- Hangs a sheet-steel door of about 5 kg on a harvester head; two leaves per door.
- Datum: the upright hinge axis. The hinge bolt is M12 x 120 with a lock nut.
- The frame's barrel on that axis is 30 mm across and 96 mm long.
- The door's side, 3 mm sheet, has its outer face 20 mm inboard of the axis. It begins 7 mm behind the axis and runs rearward; the leaf is welded to it.
- The frame's 10 mm wall reaches the axis from inboard. It ends 25 mm short of it and lies 5 mm to either side of it in depth. The barrel's tab fills the gap, but not the barrel's last 7.5 mm at either end.
- The door must open at least 120°, then stop against this wall.
- Branches push on it. 600 a year.

The bolt should be held at both ends of the barrel, so the leaf is a channel: two flanges joined by a web. It is cut and bent from 4 mm S355, which welds readily to the door. The inside bend radius is 8 mm.

Over its flanges it measures 105 mm. Less two thicknesses, that leaves 97 mm for the 96 mm barrel, or 0.5 mm of play at each end. The bolt's holes are 12.5 mm.

The web stands 72 mm behind the axis, well clear of the barrel. From there the flanges have 65 mm along the door's side for their welds.

The flanges also make the stop. They reach 27 mm outboard and 18 mm in front of the axis, where their corner has a 16 mm radius. When the door has turned 134°, that corner meets the end of the frame's wall, above and below the tab. No separate stop is needed.

CAD program (build123d, mm):

```python
"""Hinge leaf. A channel welded to a cover; the hinge bolt runs through its flanges, on the z axis."""

import math
from build123d import *

THIN = 4
LIGHT = 6
PLATE = 10
BEND_R = {3: 6, THIN: 8, LIGHT: 14, PLATE: 23}
WELD_GAP = 0.4
COVER_X = 445
HINGE_AT = (465, -175)
HINGE_H = 105
HINGE_BORE = 12.5
Z = Vector(0, 0, 1)


def outline(*corners):
    """A face through corners: (u, v) is sharp, (u, v, r) is rounded, (u, v, r, EYE) runs round that point."""
    points = [Vector(c[0], c[1]) for c in corners]
    sense = math.copysign(1, sum(a.cross(b).Z for a, b in zip(points, points[1:] + points[:1])))
    eyes = [sense * c[2] if len(c) > 3 else 0 for c in corners]
    sides = []
    for a, b, ra, rb in zip(points, points[1:] + points[:1], eyes, eyes[1:] + eyes[:1]):
        way = (b - a).normalized().rotate(Axis.Z, math.degrees(math.asin((ra - rb) / (b - a).length)))
        sides.append([a + way.cross(Z) * ra, b + way.cross(Z) * rb, way])
    for k, c in enumerate(corners):
        if len(c) == 3:
            back = c[2] * math.tan(math.radians(sides[k - 1][2].get_angle(sides[k][2])) / 2)
            sides[k - 1][1] -= sides[k - 1][2] * back
            sides[k][0] += sides[k][2] * back
    edges = []
    for (start, end, way), following in zip(sides, sides[1:] + sides[:1]):
        edges.append(Edge.make_line(start, end))
        if (following[0] - end).length > 1e-6:
            edges.append(Edge.make_tangent_arc(end, way, following[0]))
    face = Face(Wire(edges))
    return face if face.normal_at().Z > 0 else -face


def folded(t, radius, facets, neighbour=(), relief=0):
    """Plate of thickness t, bent to facets that give its outer face; the first runs anticlockwise, seen from outside.

    A facet is bent from the first earlier one that shares an edge with it. Other shared edges, also those
    with the facets of a neighbour, are weld seams. A fourth number rounds a free corner.
    """
    rings, normals, trims, bends = [list(f) for f in (*facets, *neighbour)], [], [[] for _ in (*facets, *neighbour)], []
    sides = lambda ring: [(p[:3], q[:3]) for p, q in zip(ring, ring[1:] + ring[:1])]
    for k, ring in enumerate(rings):
        shared = [(i, p, q) for i in range(min(k, len(facets))) for p, q in sides(rings[i]) if {(p, q), (q, p)} & set(sides(ring))]
        if shared and shared[0][1:] in sides(ring):
            ring.reverse()
        normals.append(sum((Vector(p).cross(Vector(q)) for p, q in sides(ring)), Vector()).normalized())
        for n, (i, p, q) in enumerate(shared):
            p, q, angle = Vector(p), Vector(q), normals[i].get_angle(normals[k])
            convex, bent = normals[k].dot((q - p).cross(normals[i])) > 0, n == 0 and k < len(facets)
            back = (radius * bent + t * convex) * math.tan(math.radians(angle) / 2) + (0 if bent or k >= len(facets) else WELD_GAP / 2)
            trims[i].append((p, q, back))
            trims[k].append((q, p, back))
            if bent:
                bends.append((i, k, p, q, back, angle, convex))
    faces = []
    for ring, normal, cuts in zip(rings[: len(facets)], normals, trims):
        plane = Plane(ring[0][:3], x_dir=Vector(ring[1][:3]) - Vector(ring[0][:3]), z_dir=normal)
        face = plane * outline(*[(*tuple(plane.to_local_coords(Vector(p[:3])))[:2], *p[3:]) for p in ring])
        for p, q, back in cuts:
            strip = Plane((p + q) / 2, x_dir=q - p, z_dir=normal) * Face.make_rect((q - p).length + 4 * back + t, 2 * back)
            face = max(face.cut(strip).faces(), key=lambda f: f.area)
        faces.append(face)
    solids = [Solid.extrude(face, -normal * t) for face, normal in zip(faces, normals)]
    for i, k, p, q, back, angle, convex in bends:
        way = (q - p).normalized()
        spans = [[(v.center() - p).dot(way) for v in faces[j].vertices() if abs((v.center() - p).cross(way).length - back) < 1e-4] for j in (i, k)]
        root = p - way.cross(normals[i]) * back
        a, b = root + way * (max(map(min, spans)) + relief), root + way * (min(map(max, spans)) - relief)
        cut = Face(Wire.make_polygon([a, b, b - normals[i] * t, a - normals[i] * t]))
        solids.append(Solid.revolve(cut, angle, Axis(a - normals[i] * (radius + t), way) if convex else Axis(a + normals[i] * radius, -way)))
    return solids[0].fuse(*solids[1:])


near, far, rear, front = COVER_X - HINGE_AT[0], 27, -72, 18
web = [(near, rear, 0), (far, rear, 0), (far, rear, HINGE_H), (near, rear, HINGE_H)]
with BuildPart() as leaf:
    add(folded(THIN, BEND_R[THIN], [web, *[[(near, rear, z), (far, rear, z), (far, front, z, 16), (near, front, z, 10)] for z in (0, HINGE_H)]]))
    Hole(HINGE_BORE / 2)

result = leaf.part
```
